A push rod swings this arm about the shoulder, and it falls back by its own weight.

Datum: the shoulder's axis, 44.6 mm left of the robot's middle; positions with the arm lowered.

- Shoulder spindle: 4.5 mm with one flat, 1.8 mm from its axis, which faces up and 28 degrees forward; pressed in from outside; the arm must turn with it. The spindle's head sits 8.4 mm outward.
- Rod hinge: 8.5 mm ahead, 4.5 mm below; a 3.4 mm screw shoulder. The rod's face is 4.6 mm inward. It lifts the arm by 56 degrees.
- Stop: a frame peg, 4.3 mm across, 10 mm behind the axis, ends 3.3 mm inward. The arm must stop on it about 5 degrees past its swing.
- Claw: its 3 mm stem enters 8.5 mm rearward from a mouth 39.5 mm ahead and 29.3 mm below. It turns by hand; its barb needs an opening 2.5 mm behind the mouth.

Held down, the arm takes about 60 N at the hinge. Indoors; 20,000 a year.

Weight has to bring the arm down but not load the drive, so it is an ABS moulding of I-section: 10.6 mm wide, 5.8 mm thick, with a 1.6 mm web and 1.2 mm rims. Held down at mid-swing, where the hinge is 9.6 mm ahead, it sees 60 x 9.6 = 580 N mm at the shoulder. With a second moment of 383 mm⁴ the upper arm bears 580 x 5.3 / 383 = 8 MPa, which ABS carries easily.

A ring 18 mm across surrounds the shoulder. Its hub reaches out to the spindle's head and grips the flatted spindle over 6.5 mm.

The hinge boss stops 0.2 mm short of the rod, and its hole is 3.6 mm for the 3.4 mm screw shoulder.

On the ring a lug 4.4 mm wide reaches 5.9 mm inward, past the end of the frame's peg, and stops the arm if a hand lifts it too far.

The wrist is a barrel with a 3.2 mm bore. A window 2.2 mm long behind a 2.5 mm ring gives the claw's barb its hold.

The model, in CadQuery:

```python
"""Left arm, lowered. From the shoulder's axis at the middle of the web, x runs rearward, y up and z outward."""

import math
import cadquery as cq

DRAFT = 1
FINE_DRAFT = 0.6
WALL, THIN_WALL = 1.6, 1.2
PLAY = 0.2
LEAD_IN = 0.3
AXLE_X = 1.5
SHOULDER_X = 10
THROW, ROD_REACH = 4.5, SHOULDER_X - AXLE_X  # each rod stands over the axle
SWING = math.degrees(math.atan(THROW / ROD_REACH))  # of an arm, to each side of its middle
ARM_CRANK = math.hypot(THROW, ROD_REACH)
DECK_W = 69
FRAME_Y = DECK_W / 2
ARM_Y, ARM_T, ARM_W, ARM_RING = 44.6, 5.8, 10.6, 18
ARM_ROOT_X, ELBOW, ELBOW_R, WRIST_X = -1.2, (-10, -29.3), 13.5, -39.5
ARM_HUB, ARM_HUB_TOP, ARM_EYE, ARM_STOP_ANGLE, ARM_STOP_W = 6.6, 8.4, 6.4, 85, 4.4  # the lug meets its peg about 5 degrees past the swing
ARM_HOLES, ARM_STUDS = ((-3, -7), (-4.3, -11.6)), ((-8.3, -15.8), (-5.6, -16.6), (-2.9, -17.4))
WRIST_D, WRIST_L, STEM_D, STEM_L = 5.6, 10, 3, 8.5
WRIST_RING, WRIST_WINDOW = 2.5, (2.2, 4.3)
ROOT_D = 4.5
ROOT_FLAT = 1.8
ROOT_GRIP = 6.5
ROD_GAP = 0.5
ROD_T = 5
STEP_D = 3.4


def polar(radius, angle):
    return radius * math.cos(math.radians(angle)), radius * math.sin(math.radians(angle))


def boss(place, d, root, tip, draft=DRAFT):
    """A round boss or cored hole along z that narrows from root to tip."""
    length = abs(tip - root)
    tip_r = d / 2 - length * math.tan(math.radians(draft))
    return cq.Solid.makeCone(d / 2, tip_r, length, cq.Vector(*place, root), cq.Vector(0, 0, tip - root))


def bore(mouth, way, d, depth, draft=0):
    """A hole along x or z with a lead-in at the mouth."""
    across = cq.Vector(0, 1, 0)
    end_r = d / 2 - (depth - LEAD_IN) * math.tan(math.radians(draft))
    return (
        cq.Workplane(cq.Plane(origin=mouth, xDir=across, normal=across.cross(cq.Vector(*way))))
        .polyline([(0, 0), (d / 2 + LEAD_IN, 0), (d / 2, LEAD_IN), (end_r, depth), (0, depth)])
        .close()
        .revolve(360, (0, 0), (0, 1))
    )


def keyed(z, scale=1):
    """Section of a spindle with one flat, which faces +y turned by the swing."""
    r, flat = scale * ROOT_D / 2, scale * ROOT_FLAT
    chord = math.sqrt(r**2 - flat**2)
    return (
        cq.Workplane("XY", origin=(0, 0, z))
        .transformed(rotate=(0, 0, SWING))
        .moveTo(chord, flat)
        .threePointArc((0, -r), (-chord, flat))
        .close()
    )


CENTRE = (0, 0)
ARM_SCREW = polar(ARM_CRANK, 180 + SWING)
ROD_Y = FRAME_Y + ROD_GAP  # inner face of a rod
WRIST = (WRIST_X, ELBOW[1], 0)
WRIST_BORE = (STEM_D + PLAY, STEM_L + LEAD_IN)


def arm_plan(inset):
    half, lean = ARM_W / 2 - inset, math.atan2(ARM_ROOT_X - ELBOW[0], -ELBOW[1])
    across, bend = half / math.cos(lean), half * math.tan(math.pi / 4 - lean / 2)
    tip = WRIST_X + 1 + inset
    inside = (ELBOW[0] - bend, ELBOW[1] + half)
    outside = (ELBOW[0] + bend, ELBOW[1] - half)
    root = (ARM_ROOT_X - across, 0)
    return (
        cq.Sketch()
        .polygon([root, inside, (tip, ELBOW[1] + half), (tip, ELBOW[1] - half), outside, (ARM_ROOT_X + across, 0), root])
        .vertices("<X")
        .fillet(half - 0.3)
        .reset()
        .vertices(cq.selectors.NearestToPointSelector((*inside, 0)))
        .fillet(ELBOW_R - half)
        .reset()
        .vertices(cq.selectors.NearestToPointSelector((*outside, 0)))
        .fillet(ELBOW_R + half)
        .reset()
    )


def make_left_arm():
    inner = ROD_Y + ROD_T + PLAY - ARM_Y

    # Half of the web and its rims, then the other half
    pocket = cq.Workplane("XY", origin=(0, 0, WALL / 2)).placeSketch(arm_plan(THIN_WALL)).extrude(ARM_T)
    arm = (
        cq.Workplane("XY")
        .placeSketch(arm_plan(0))
        .extrude(ARM_T / 2, taper=DRAFT)
        .edges(">Z")
        .filter(lambda edge: edge.Center().y < -1)
        .fillet(0.4)
        .union(boss(CENTRE, ARM_RING, 0, ARM_T / 2))
        .cut(pocket)
        .cut(boss(CENTRE, ARM_RING - 2 * THIN_WALL, ARM_T / 2, WALL / 2))
        .mirror("XY", union=True)
    )

    # Hub and eye
    arm = (
        arm.union(boss(CENTRE, ARM_HUB, 0, ARM_HUB_TOP, FINE_DRAFT))
        .union(boss(CENTRE, ARM_HUB, 0, -ARM_T / 2))
        .union(boss(ARM_SCREW, ARM_EYE, 0, ARM_T / 2))
        .union(boss(ARM_SCREW, ARM_EYE, 0, inner))
    )

    # Stops and spoke
    for width, reach in ((WALL, ARM_T / 2 + 1.2), (ARM_STOP_W, -ARM_T / 2 - 3)):
        # the wide one, on the inner side, meets the frame's peg if the arm is lifted too far
        stop = (
            cq.Workplane("XY")
            .transformed(rotate=(0, 0, ARM_STOP_ANGLE))
            .center(ARM_RING / 2 - 1, 0)
            .rect(3, width)
            .extrude(reach, taper=DRAFT)
        )
        arm = arm.union(stop)
    spoke = (
        cq.Workplane("XY")
        .transformed(rotate=(0, 0, ARM_STOP_ANGLE))
        .center(ARM_RING / 4 + 1, 0)
        .rect(ARM_RING / 2 - 3, THIN_WALL)
        .extrude(ARM_T / 2 - 0.5, taper=DRAFT)
    )
    arm = arm.union(spoke)

    for place in ARM_STUDS:
        arm = arm.union(boss(place, 1.4, 0, WALL, 10))

    # Wrist
    wrist = (
        cq.Workplane("YZ", origin=(WRIST_X + WRIST_L, ELBOW[1], 0))
        .circle(WRIST_D / 2)
        .extrude(-WRIST_L)
        .faces("<X")
        .edges()
        .chamfer(LEAD_IN)
    )
    window = cq.Workplane("XY", origin=(WRIST_X + WRIST_RING + WRIST_WINDOW[0] / 2, ELBOW[1], 0)).box(*WRIST_WINDOW, ARM_T)
    arm = arm.union(wrist).cut(window).cut(bore(WRIST, (1, 0, 0), *WRIST_BORE))

    # Seat of the root, with a lead-in
    lead_in = cq.Solid.makeLoft(
        [keyed(ARM_HUB_TOP, 1 + 2 * LEAD_IN / ROOT_D).val(), keyed(ARM_HUB_TOP - LEAD_IN).val()], True
    )
    arm = arm.cut(keyed(ARM_HUB_TOP).extrude(-ROOT_GRIP)).cut(lead_in)

    # behind the seat the hole has draft
    seat_end = ARM_HUB_TOP - ROOT_GRIP
    low = seat_end - ROOT_GRIP
    spread = ROOT_GRIP * math.tan(math.radians(FINE_DRAFT))
    relief = (
        cq.Workplane("XY", origin=(0, 0, low))
        .transformed(rotate=(0, 0, SWING))
        .center(0, ROOT_FLAT + spread - ROOT_D)
        .rect(2 * ROOT_D, 2 * ROOT_D)
        .extrude(ROOT_GRIP, taper=FINE_DRAFT)
        .intersect(boss(CENTRE, ROOT_D + 2 * spread, low, seat_end, FINE_DRAFT))
    )
    arm = arm.cut(relief)

    # Long hole along z, made by two drafted pins that meet at the waist
    for end in (inner, ARM_T / 2):
        length = abs(end)
        wide = STEP_D + PLAY + 2 * (length - LEAD_IN) * math.tan(math.radians(FINE_DRAFT))
        arm = arm.cut(bore((*ARM_SCREW, end), (0, 0, -end), wide, length, FINE_DRAFT))

    holes = cq.Workplane("XY").pushPoints(ARM_HOLES).circle(1.5 / 2).extrude(WALL, both=True)
    return arm.cut(holes)


result = make_left_arm()
```
